A small air tool is bolted to its machine bracket through this part, which forms the mounting face. Take the barrel's front face as datum; the part sits against it and the bracket presses on the other side.

The barrel is 25 mm across. A 12.95 mm nose runs forward from it through the part and centres it. Two M3 screws stand 9 to 10.5 mm out of the bracket and go on into the barrel, which has 5 mm of thread; they need at least 2.5 mm of it. Two 2.5 mm spring pins stand 5 mm out of the barrel and should hold and clock the part. All four lie on a 19 mm circle, a quarter turn apart, screws opposite each other.

It is pulled off whenever the tool's jaws are changed. Dry hall, much handling. 2,000 a year.

The screws settle the thickness. With 5 mm of thread behind it the part must be at least 5.5 mm thick for the longest screw, and at most 6.5 mm for the shortest. I take 6 mm, which also covers the pins' 5 mm.

It is turned from stainless 303, which cuts freely and needs no plating that handling could wear off, then polished. The outside is 25 mm, flush with the barrel, and the bore 13 mm, which leaves 0.05 mm on the nose.

Two 3.4 mm holes clear the screws. Two 2.5 mm holes grip the spring pins, which give enough to be drawn off again. The pin holes are countersunk at both faces. A jig places all four. The 0.5 mm chamfer at the rear of the bore keeps it off the corner between nose and barrel, so that the face seats flat.

The model, in build123d:

```python
"""Collar."""

from build123d import *

BARREL_D = 25
NOSE_D = 13
EDGE = 0.3
SEAM = 0.2
COLLAR_L, COLLAR_CHAMFER = 6, 0.5
MOUNT_PCD, MOUNT_HOLE_D, MOUNT_ANGLE, HOLE_CHAMFER = 19, 3.4, 45, 0.2
DOWEL_ANGLE = MOUNT_ANGLE + 90
DOWEL_D = 2.5


def rim(piece, x, d):
    """The round edge of that diameter at x."""
    return piece.edges().filter_by(GeomType.CIRCLE).filter_by(lambda e: abs(e.arc_center.X - x) < 1e-3 and abs(2 * e.radius - d) < 1e-3)


with BuildPart() as collar:
    with BuildSketch(Plane.YZ):
        Circle(BARREL_D / 2)
        Circle(NOSE_D / 2, mode=Mode.SUBTRACT)
    extrude(amount=-COLLAR_L)
    chamfer(rim(collar, -COLLAR_L, BARREL_D) + rim(collar, -COLLAR_L, NOSE_D), EDGE)
    chamfer(rim(collar, 0, BARREL_D), SEAM)
    chamfer(rim(collar, 0, NOSE_D), COLLAR_CHAMFER)
    with Locations(Plane.ZY.offset(COLLAR_L)), PolarLocations(MOUNT_PCD / 2, 2, MOUNT_ANGLE):
        CounterSinkHole(MOUNT_HOLE_D / 2, MOUNT_HOLE_D / 2 + HOLE_CHAMFER, counter_sink_angle=90)
    with Locations(Plane.ZY.offset(COLLAR_L), Plane.YZ), PolarLocations(MOUNT_PCD / 2, 2, DOWEL_ANGLE):
        CounterSinkHole(DOWEL_D / 2, DOWEL_D / 2 + HOLE_CHAMFER, counter_sink_angle=90)

result = collar.part
```
